- The cab floor of a ride-on machine, also closing the gap up to the engine deck. 150 a year.
- Datum: front axle line (y, rearward), middle plane (x), height above ground.
- Side plates: inner faces at x ±390. Supports beneath, at height 495: walls at y -84 and 88, beams at y 330 to 390 and 790 to 850.
- Level from y -240 to 900, then up to height 785 at y 1,057.
- M8 points: console x ±145, y -115 and 35; pedals x ±185 and ±315, y -20; tank straps x ±230, y 407 and 877.
- M6 points for a controller: x ±97, 52 up the slope.
- Pedal cables: 14 mm grommets at x ±250, y 52.
- Hose bundles: 140 × 100 at x 0, y -20; 160 × 80 at x ±285, 128 up the slope.
- Load: driver's feet, 45 litres of fuel. Wet boots.

One sheet with one fold covers both the level part and the slope, so no seam runs across the footwell. It is 778 mm wide, laser cut from 3 mm S355 and folded up by about 61° with an inner radius of 6. The side plates are 780 mm apart, and a sheet of that full width would have no room to drop in between them; the welds close the 1 mm on each side.

The widest bay between supports is 400 mm, under the fuel tank. A full tank spread over that bay bends the sheet by only about 0.2 mm, so it needs no ribs.

All openings are cut flat before folding. The M8 points get 9 mm holes and the M6 points 6.6 mm. The hose openings are 150 × 110 in the floor and 170 × 90 on each side of the slope, with rounded corners so that a rubber edge trim can follow them.

Wet boots slip on smooth painted sheet. So the footwell gets a self-adhesive anti-slip sheet with a grit surface, 770 × 270, from y 100 to 370, stuck on after painting. It covers no holes and stays 5 mm off each side plate, clear of the welds. Once its grit has worn smooth, it is replaced.

The model, in CadQuery:

```python
"""Floor."""

import math
import cadquery as cq

FRAME_TUBE = (60, 60, 4)
FLOOR_T = 3
WEB_X = 390
SIDE_GAP = 1  # lets the sheet drop in between the side plates; the welds close it
FLOOR_Z = 495
DECK_Z = 845
HALF_TUBE = FRAME_TUBE[0] / 2
FRONT_Y = -270
SLOPE_Y = 900
POST_Y = 1090
DECK_Y = POST_Y - HALF_TUBE
FLOOR_TOP = FLOOR_Z + FLOOR_T
FUEL_TANK_Y = 642
FUEL_TANK = (764, 426, 158)
STRAP_X = 230
SLOPE_WINDOW = (285, 128)
WINDOW_R = 12
CONSOLE_Y = -40
CONSOLE = (250, 200, 440)
GROMMET_D = 14
CONTROLLER_EAR_Y = -42
CONTROLLER_UP = 94
CONTROLLER = (170, 110, 45)
CLEAR = {3: 3.4, 4: 4.5, 5: 5.5, 6: 6.6, 8: 9, 10: 11, 12: 13.5, 14: 15.5, 16: 17.5}
BEND_R = 6


def grid(x, y, center=(0, 0)):
    return [
        (center[0] + i * x / 2, center[1] + j * y / 2)
        for i in ((1, -1) if x else (0,))
        for j in ((1, -1) if y else (0,))
    ]


def window(long, wide, x, y):
    """The outline of an opening for hoses."""
    outline = cq.Sketch().rect(long, wide).vertices().fillet(WINDOW_R)
    return outline.moved(cq.Location(cq.Vector(x, y, 0)))


SLOPE = [(SLOPE_Y, FLOOR_TOP), (DECK_Y - FLOOR_T, DECK_Z - 2 * HALF_TUBE)]
SLOPE_ANGLE = math.atan2(SLOPE[1][1] - SLOPE[0][1], SLOPE[1][0] - SLOPE[0][0])
SLOPE_FACE = cq.Plane(
    origin=(0, *SLOPE[0]),
    xDir=(1, 0, 0),
    normal=(0, -math.sin(SLOPE_ANGLE), math.cos(SLOPE_ANGLE)),
)  # its y runs up the slope
FLOOR_FACE = cq.Plane(origin=(0, 0, FLOOR_TOP), xDir=(1, 0, 0), normal=(0, 0, 1))

CONSOLE_BOLTS = grid(CONSOLE[0] + 40, CONSOLE[1] - 50, (0, CONSOLE_Y))
PEDALS = grid(500, 0, (0, -20))
PEDAL_BOLTS = [p for pedal in PEDALS for p in grid(130, 0, pedal)]
STRAP_BOLTS = grid(2 * STRAP_X, FUEL_TANK[1] + 44, (0, FUEL_TANK_Y))
CONTROLLER_BOLTS = grid(CONTROLLER[0] + 24, 0, (0, CONTROLLER_UP + CONTROLLER_EAR_Y))
PEDAL_HOLES = [(x, y + 72) for x, y in PEDALS]
FLOOR_BOLTS = [*CONSOLE_BOLTS, *PEDAL_BOLTS, *STRAP_BOLTS]

# the folded sheet
under_fold = (SLOPE_Y + FLOOR_T * math.tan(SLOPE_ANGLE / 2), FLOOR_Z)
under_end = (
    SLOPE[1][0] + FLOOR_T * math.sin(SLOPE_ANGLE),
    SLOPE[1][1] - FLOOR_T * math.cos(SLOPE_ANGLE),
)
floor = (  # after painting, an anti-slip sheet is stuck on the footwell, from y 100 to 370
    cq.Workplane("YZ")
    .polyline([
        (FRONT_Y + HALF_TUBE, FLOOR_TOP),
        *SLOPE,
        under_end,
        under_fold,
        (FRONT_Y + HALF_TUBE, FLOOR_Z),
    ])
    .close()
    .extrude(WEB_X - SIDE_GAP, both=True)
)
floor = floor.edges("|X").edges(cq.selectors.NearestToPointSelector((0, *SLOPE[0]))).fillet(BEND_R)
floor = floor.edges("|X").edges(cq.selectors.NearestToPointSelector((0, *under_fold))).fillet(BEND_R + FLOOR_T)

# screw and grommet holes
floor = (
    floor
    .cut(cq.Workplane(FLOOR_FACE).pushPoints(FLOOR_BOLTS).circle(CLEAR[8] / 2).extrude(6, both=True))
    .cut(cq.Workplane(SLOPE_FACE).pushPoints(CONTROLLER_BOLTS).circle(CLEAR[6] / 2).extrude(6, both=True))
    .cut(cq.Workplane(FLOOR_FACE).pushPoints(PEDAL_HOLES).circle(GROMMET_D / 2).extrude(6, both=True))
)

# openings for hoses
console_window = (
    cq.Workplane(FLOOR_FACE)
    .placeSketch(window(150, 110, 0, CONSOLE_Y + 20))
    .extrude(FLOOR_T + 1, both=True)
)
floor = floor.cut(console_window)
for s in (1, -1):
    slope_window = (
        cq.Workplane(SLOPE_FACE)
        .placeSketch(window(170, 90, s * SLOPE_WINDOW[0], SLOPE_WINDOW[1]))
        .extrude(FLOOR_T + 1, both=True)
    )
    floor = floor.cut(slope_window)

result = floor
```
